- Floor and mounting side of a control box that hangs on a machine's steel upright. Box and contents weigh under 10 kg.
- Datum: x from the upright's face, y from the box's front, z from its bottom.
- Outer sheet: 1.5 mm thick, covers front, roof and rear. It leaves 277 mm inside, from y 1.5 to 278.5, and 198.5 mm under the roof. Its inner corners have a 1.5 mm radius.
- The lid's side is at x 169.
- M6 screws into the upright: three carry the box, at (y, z) 14, 166; 253, 186; 253, 14. Four hold an inner panel, at 58, 183; 175, 183; 113, 17; 175, 17.
- An inverter's cooling plate, 68 × 142 mm, centred at y 226, z 101, must touch the upright itself.
- Floor: an M16 gland at x 35, y 54.
- Dust must stay out. 300 a year.

The cooling plate has to reach the upright, so this wall gets a window. At 76 × 150 mm, with corners of 10 mm radius, it leaves 4 mm along the plate's sides and 1.5 mm at its corners. The upright behind covers it, but doesn't seal it: the screws beside the window are up to 172 mm apart, and between them the thin wall can stand off enough to let dust in. So before the box is screwed on, the wall's back gets an unbroken 2 mm bead of neutral-cure silicone round the window, 3 mm from its edge; what squeezes out is wiped off the upright before the inverter goes on.

Floor and wall are one piece of 1.5 mm DC01, laser cut and folded once to an L. The lower edge against the upright is then a bend, with no joint to seal. The piece slides into the outer sheet, to which it is welded. At 277 mm, the same as the space inside that sheet, it would have no play and would jam wherever the sheet is folded slightly narrow. So it is 276.5 mm wide, 0.25 mm less on each side. The weld is an unbroken seam inside the box, as stitches would leave that gap open to dust. Its two upper corners are rounded to 1.5 mm to follow that sheet's bends.

Three M6 screws carry less than 100 N, so strength doesn't govern the thickness. Every M6 hole is 6.6 mm, which takes up small errors between the box and the upright's threads. The floor has one 16.4 mm hole for the gland.

CAD program (FreeCAD, mm):

```python
"""Box back, in the machine's coordinates: the brief's datum lies at x -252, y -58, z 155, and the brief's x runs toward -x here."""

import math

import FreeCAD as App
import Part
from FreeCAD import Vector

NX = Vector(-1, 0, 0)
PY = Vector(0, 1, 0)
PZ = Vector(0, 0, 1)
CLEAR = {3: 3.4, 4: 4.5, 5: 5.5, 6: 6.6, 8: 9, 10: 11, 12: 13.5, 16: 17.5}  # ISO 273 medium
PANEL_HOLE = {8: 8.3, 12: 12.4, 16: 16.4, 20: 20.4, 22: 22.5, 25: 25.4}  # for the threads of glands and panel devices
PLATE = 12
SHEET_T = 1.5

UPRIGHT_IN = 240
UPRIGHT_OUT = UPRIGHT_IN + PLATE
BOX_LEFT, BOX_FRONT, BOX_BOTTOM, BOX_TOP = -421, -58, 155, 355
BOX_REAR = 222
BOX_RIGHT = -UPRIGHT_OUT
BOX_PLAY = 0.25  # on each side, so that the piece slides into the outer sheet
BOX_SCREWS = [(0, 338), (117, 338), (55, 172), (117, 172)]
HANGER_SCREWS = [(BOX_FRONT + 14, 321), (195, 341), (195, 169)]
INVERTER_AT = (168, 256)
INVERTER_W = 68
INVERTER_FOOT_H = 142
INVERTER_MARGIN = 4
INVERTER_SEAT_R = 10
PEDAL_GLAND_AT = (-287, -4)


def holes(places, way, d, depth):
    return [Part.makeCylinder(d / 2, depth, Vector(*at), way) for at in places]


def folded(left, right, bottom, top, y, t):
    """The section of a bent sheet: a floor and a wall at its right, with the metal inside the given sides."""
    bend = Vector(right - 2 * t, y, bottom + 2 * t)
    diagonal = Vector(math.sqrt(0.5), 0, -math.sqrt(0.5))
    a = Vector(left, y, bottom)
    b = Vector(bend.x, y, bottom)
    c = Vector(right, y, bend.z)
    d = Vector(right, y, top)
    e = Vector(right - t, y, top)
    f = Vector(right - t, y, bend.z)
    g = Vector(bend.x, y, bottom + t)
    h = Vector(left, y, bottom + t)
    curves = [
        Part.LineSegment(a, b),
        Part.Arc(b, bend + diagonal * (2 * t), c),
        Part.LineSegment(c, d),
        Part.LineSegment(d, e),
        Part.LineSegment(e, f),
        Part.Arc(f, bend + diagonal * t, g),
        Part.LineSegment(g, h),
        Part.LineSegment(h, a),
    ]
    return Part.Face(Part.Wire([curve.toShape() for curve in curves]))


top = BOX_TOP - SHEET_T
section = folded(BOX_LEFT, BOX_RIGHT, BOX_BOTTOM, top, BOX_FRONT + SHEET_T + BOX_PLAY, SHEET_T)
sheet = section.extrude(PY * (BOX_REAR - BOX_FRONT - 2 * (SHEET_T + BOX_PLAY)))
corners = [e for e in sheet.Edges if abs(e.CenterOfMass.z - top) < 1e-4 and abs(e.Length - SHEET_T) < 1e-4]
sheet = sheet.makeFillet(SHEET_T, corners)

cuts = holes([(BOX_RIGHT, y, z) for y, z in HANGER_SCREWS + BOX_SCREWS], NX, CLEAR[6], SHEET_T)
cuts += holes([(*PEDAL_GLAND_AT, BOX_BOTTOM)], PZ, PANEL_HOLE[16], SHEET_T)

seat_w = INVERTER_W + 2 * INVERTER_MARGIN
seat_h = INVERTER_FOOT_H + 2 * INVERTER_MARGIN
seat_at = Vector(BOX_RIGHT - SHEET_T, INVERTER_AT[0] - seat_w / 2, INVERTER_AT[1] - seat_h / 2)
window = Part.makeBox(SHEET_T, seat_w, seat_h, seat_at)
window = window.makeFillet(INVERTER_SEAT_R, [e for e in window.Edges if abs(e.Length - SHEET_T) < 1e-4])
cuts.append(window)  # the upright closes this window, with a bead of silicone round it

result = sheet.cut(cuts).removeSplitter()
Part.show(result)
```
